Three of these cut the grass under a robotic mower, each swinging freely on its own pin. The owner changes them without tools.

Datum: the pin's axis, at the upper side of its head; z is up. The pin stands 75 mm from the disc's axis. Its head is 9 mm across and lies below z 0. Above it come a 6 mm journal up to z 1.6, a 4.8 mm neck up to z 2.9, and a 9 mm collar. A spring plate at z 1.4 keeps the blade down on the head; a thumb can push it aside.

The cut should be at least 180 mm wide, and a fixed guard stands 104 mm from the disc's axis. The disc turns at 3,300 rpm, in either direction on different days. Grass is wet and stones get hit. Need: 90,000 a year, plus spares.

The pin's head is wider than its journal, so the blade needs a keyhole to come off. An eye of 6.25 mm runs on the 6 mm journal. A 5.1 mm slot leads from it to a 9.4 mm hole that passes the head. The slot lets only the neck through, so the blade must first be lifted, and the spring plate prevents that in use. The slot points to the tip. Centrifugal pull therefore seats the pin at the eye's far side, away from the slot.

The blade measures 35 × 18 × 0.8 mm and weighs about 2.8 g. The corners of its tip run at a radius of 100 mm, which gives a 200 mm cut and leaves 4 mm to the guard. The pull is about 28 N, or some 5 MPa beside the large hole.

Both long edges are ground to 25 degrees, since the disc reverses. Stainless 420 is blanked soft, then hardened to 52 HRC and ground.

The model, in build123d:

```python
"""Blade."""

import math
from build123d import *

SIDES = (-1, 1)
BLADE_L, BLADE_W, BLADE_T, BLADE_ROOT, BLADE_BEVEL = 35, 18, 0.8, 10.4, 25
BLADE_EYE, BLADE_SLOT, BLADE_KEYHOLE, KEYHOLE_X = 6.25, 5.1, 9.4, 9.5


def turn_of(points):
    """1 if the points run anticlockwise, else -1."""
    return 1 if sum(a[0] * b[1] - a[1] * b[0] for a, b in zip(points, points[1:] + points[:1])) > 0 else -1


def outline(points, plane=Plane.XY):
    """A flat face through points (x, y) or (x, y, corner radius)."""
    points = points[:: turn_of(points)]
    corners, runs = [Vector(p[0], p[1]) for p in points], []
    for k, here in enumerate(corners):
        radius = points[k][2] if len(points[k]) > 2 else 0
        back, on = (corners[k - 1] - here).normalized(), (corners[(k + 1) % len(corners)] - here).normalized()
        half = math.radians(back.get_angle(on)) / 2
        reach = radius / math.tan(half)
        runs.append((here + back * reach, here + (back + on).normalized() * (radius / math.sin(half) - radius), here + on * reach) if radius else (here,))
    edges = []
    for run, following in zip(runs, runs[1:] + runs[:1]):
        if len(run) == 3:
            edges.append(Edge.make_three_point_arc(*run))
        edges.append(Edge.make_line(run[-1], following[0]))
    return plane * Face(Wire(edges))


def rect(x0, x1, y0, y1, radius=0):
    return [(x, y, radius) if radius else (x, y) for x, y in ((x0, y0), (x1, y0), (x1, y1), (x0, y1))]


half, bevel = BLADE_W / 2, BLADE_T / math.tan(math.radians(BLADE_BEVEL))
with BuildPart() as blade:
    with BuildSketch():
        add(outline(rect(-BLADE_ROOT, BLADE_L - BLADE_ROOT, -half, half, 1)))
        Circle(BLADE_EYE / 2, mode=Mode.SUBTRACT)
        with Locations((KEYHOLE_X, 0)):
            Circle(BLADE_KEYHOLE / 2, mode=Mode.SUBTRACT)
        with Locations((KEYHOLE_X / 2, 0)):
            Rectangle(KEYHOLE_X, BLADE_SLOT, mode=Mode.SUBTRACT)
    extrude(amount=BLADE_T)
    for s in SIDES:  # both long edges cut, as the disc turns both ways
        extrude(outline([(s * (half + bevel), -BLADE_T), (s * (half - 2 * bevel), 2 * BLADE_T), (s * (half + bevel), 2 * BLADE_T)], Plane.YZ), amount=BLADE_L, both=True, mode=Mode.SUBTRACT)

result = blade.part
```
